A robot's hand turns on its forearm by 90° each way, driven by a hobby servo beside the wrist. This gear sits on the servo.

- The servo turns 180° in all and stalls at 1 N m.
- Its output is an aluminium disc 20 mm across and 4 mm thick, with four M3 threads on a 14 mm circle. The disc is already centred and screwed to the shaft.
- The mating gear on the hand has 13 teeth of module 2 at 20°, thinned by 0.3 mm. Its axis is 26 mm from the servo's, and its teeth cover the first 9.5 mm beyond the disc's face.
- Quiet running matters, as visitors stand close. It gets grease once, at assembly.
- Twenty are needed each year.

Half a turn of servo has to give half a turn of hand, so the ratio is 1:1 and this gear also has 13 teeth of module 2.

Stall puts 1 / 0.013 = 77 N on a tooth. Over a 6.5 mm face at module 2 that is 6 MPa before the tooth form, and roughly 25 MPa with it. PA12 holds about 48, so a printed gear is enough, and it runs quietly against another. A smaller module at the same centres would thin the teeth.

Printed flanks aren't exact, so I also take 0.3 mm off each tooth here. Together the gears have 0.6 mm of play, which is 2.6° at the hand. For gestures I accept that.

The gear has no bore, only two 3.4 mm holes on the 14 mm circle. The disc is centred on the shaft, but M3 screws in these holes let the gear sit up to 0.2 mm off the disc's centre. The play then swings by 2 × 0.2 × tan 20° = 0.15 mm either way as the gear turns, between 0.45 and 0.75 mm, so it is 3.3° at the hand at worst. The teeth still never bind, and for gestures that will do. M3 × 10 screws reach 3.5 mm into the 4 mm disc, and their heads stay inside the tooth roots.

The part in CadQuery (millimetres):

```python
"""Wrist pinion."""

import math
import cadquery as cq

M3_CLEAR = 3.4
HORN_PCD = 14
HORN_GRIP = 6.5
MODULE = 1
BACKLASH = 0.05
WRIST_TEETH = 13
WRIST_MODULE = 2
WRIST_BACKLASH = 0.3


def polar(radius, angles):
    return [(radius * math.cos(math.radians(a)), radius * math.sin(math.radians(a))) for a in angles]


def gear_face(teeth, shift=0, backlash=BACKLASH, module=MODULE):
    """Involute teeth at 20 degrees, one of them on +x."""
    pressure, pitch = math.radians(20), module * teeth / 2
    base, tip, root = pitch * math.cos(pressure), pitch + module * (1 + shift), pitch - module * (1.25 - shift)
    involute = lambda a: math.tan(a) - a
    thick = module * (math.pi / 2 + 2 * shift * math.tan(pressure)) - backlash
    half = lambda r: thick / (2 * pitch) + involute(pressure) - involute(math.acos(min(base / r, 1)))
    low, step = max(base, root + 0.3), 2 * math.pi / teeth
    mid = (low + tip) / 2
    foot = min(half(low) + 0.15 / root, 0.46 * step)
    at = lambda k, r, a: (r * math.cos(k * step + a), r * math.sin(k * step + a))
    face = cq.Workplane("XY").moveTo(*at(-1, root, foot))
    for k in range(teeth):
        face = (
            face.lineTo(*at(k, root, -foot))
            .lineTo(*at(k, low, -half(low)))
            .threePointArc(at(k, mid, -half(mid)), at(k, tip, -half(tip)))
            .threePointArc(at(k, tip, 0), at(k, tip, half(tip)))
            .threePointArc(at(k, mid, half(mid)), at(k, low, half(low)))
            .lineTo(*at(k, root, foot))
        )
    return face.wire()


SQUARE = (0, 90, 180, 270)
HORN_SCREWS = polar(HORN_PCD / 2, SQUARE)


def make_wrist_pinion():
    return (
        gear_face(WRIST_TEETH, 0, WRIST_BACKLASH, WRIST_MODULE)
        .extrude(HORN_GRIP)
        .cut(
            cq.Workplane("XY")
            .pushPoints(HORN_SCREWS[::2])
            .circle(M3_CLEAR / 2)
            .extrude(HORN_GRIP)
        )
    )


result = make_wrist_pinion()
```
